Infrared sensors look out through a robot vacuum's bumper, one set to the front and one to the side, and each needs a cover that passes infrared but hides what is behind it. The bumper is a 2 mm wall, curved to an inside radius of 162.3 mm at the opening's centre and leaning inward by 1.5° toward the top; both openings are upright slots with round ends, 32.5 × 17.5 mm outside and narrowing to 31.6 × 16.6 mm inside. The bumper knocks against walls and furniture all day and is wiped with damp cloths, and 120,000 covers are needed a year.

Dark polycarbonate passes infrared, looks black and survives knocks. The window is glued in from behind, so its edge doesn't show: its 34 × 20.5 mm flange is larger than the opening and leaves a bonding land of 1.2 mm at the ends and about 2 mm at the sides. The flange's front follows the bumper's curve and lean, so the glue film stays even.

A raised land of 31.2 × 16.2 mm fills the opening with 0.1 to 0.3 mm of play: least at the top, where the wall leans in and the tapering opening is narrowest, and most at the bottom. At its centre it stops about 1.2 mm below the bumper's outer face, so a flat wall touches the bumper and not the window. The land is 2.5 mm thick, with a flat back for the sensors, and has a 0.25 mm deep recess in its face. Since both openings are alike, one injection mould serves both. The gate is on the flange, where the bumper hides it.

The part in OpenSCAD (millimetres):

```openscad
// Sensor window. Faces +x; its flange is bonded to the inside of the bumper.
// The origin is on the axis of the bumper's curve, at floor level, with z up; the opening's centre is at z = 51.5.

$fn = 96;

WALL = 2.0;
SKIRT = 24;
SHOULDER = 76.7;
BUMPER_R = 165;
LEAN = 1.5;
WINDOW_W = 17.5;
WINDOW_H = 32.5;
WINDOW_Z = 51.5;
PANE_BACK = 160.6;
eps = 0.01;

// Radius at height z of a side wall that is r at the skirt.
function leaning(r, z) = r - (z - SKIRT) * tan(LEAN);

// An upright slot, centred at height z.
module obround(length, width, z) {
    hull()
        for (side = [-1, 1])
            translate([0, z + side * (length - width) / 2])
                circle(d = width);
}

// Extrudes a profile of (y, z) along x.
module pad(start, end) {
    translate([start, 0, 0])
        rotate([90, 0, 90])
            linear_extrude(height = end - start)
                children();
}

back = PANE_BACK;
face = PANE_BACK + 2.5;

difference() {
    union() {
        intersection() {
            pad(back, face + 1)
                obround(WINDOW_H + 1.5, WINDOW_W + 3, WINDOW_Z);
            translate([0, 0, SKIRT])
                cylinder(h = SHOULDER - SKIRT,
                         r1 = BUMPER_R - WALL,
                         r2 = leaning(BUMPER_R, SHOULDER) - WALL,
                         $fn = 720);
        }
        pad(back, face)
            obround(WINDOW_H - 1.3, WINDOW_W - 1.3, WINDOW_Z);
    }
    pad(face - 0.25, face + eps)
        obround(24, 10, WINDOW_Z + 1.5);
}
```
